The arm of a camera robot stands on this plate, which closes the top of a hollow steel pedestal. The datum is the plate's centre.

- Arm base: 460 mm square, with four M20 threads at (±170, ±170), screwed from below. Its cable duct, closed underneath, juts out to y = 345.
- Two locating pins: a 12 mm shank at (170, 115) and an 8 mm shank at (-170, -115). They must stay true to the finished pedestal.
- Four leaning walls stand underneath, with their inner faces about 225 mm from the centre.
- Cables inside the base must be reached from below, through at least 170 mm.
- Load to design for: the arm tilts the joint with 7 kN m, in any direction.
- No wider than 500 mm. 30 a year.

Tilting over a corner is the worst case. One screw then pulls 7 / 0.48 = 14.6 kN, 0.48 m being the diagonal between screws. The nearest wall is 55 mm away. Over a strip 140 mm wide, 15 mm plate bends at about 150 MPa, which mild steel S235 carries.

The plate is 470 mm square. That covers the base's square all round and leaves the plate's edge just outside the walls, where it is welded. Only the duct overhangs, by 110 mm.

A 200 mm hole in the middle opens the way to the cables. The M20 screws pass through 22 mm holes. Their play can't locate the arm, so the two pins do that. Welding moves the plate, and their holes are therefore reamed afterwards. The outline and the other holes are laser-cut.

Welding also warps the upper face. Left so, the arm's base would rock on it, or be strained by its screws. The plate is therefore cut from 18 mm stock, and its upper face is milled flat after welding, in the same setting as the reaming. That leaves the 15 mm. Where the warp makes it 1 mm less, the plate bends at about 175 MPa, which S235 still carries.

The model, in CadQuery:

```python
"""Top plate. The origin is the centre of its upper face, and the pedestal lies below."""

import cadquery as cq

CLEARANCE = {3: 3.4, 4: 4.5, 5: 5.5, 6: 6.6, 8: 9, 10: 11, 12: 13.5, 16: 17.5, 20: 22}

TOP_W, TOP_T, TOP_HOLE = 470, 15, 200  # cut from 18 mm stock; the upper face is milled flat after welding
BASE_BOLTS = [(-170, -170), (-170, 170), (170, -170), (170, 170)]  # from inside the pedestal
BASE_DOWEL = (12, 30)
BASE_DOWELS = [(170, 115), (-170, -115)]
PIN_SHANKS = BASE_DOWEL[0], 8  # in the top plate

plate = (
    cq.Workplane("XY")
    .rect(TOP_W, TOP_W)
    .extrude(-TOP_T)
    .edges("|Z")
    .fillet(6)
    .faces(">Z")
    .workplane(origin=(0, 0, 0))
    .hole(TOP_HOLE)
)
for spot, d in zip(BASE_DOWELS, PIN_SHANKS):
    plate = plate.faces(">Z").workplane(origin=(0, 0, 0)).pushPoints([spot]).hole(d)

plate = plate.faces(">Z").workplane(origin=(0, 0, 0)).pushPoints(BASE_BOLTS).hole(CLEARANCE[20])

result = plate
```
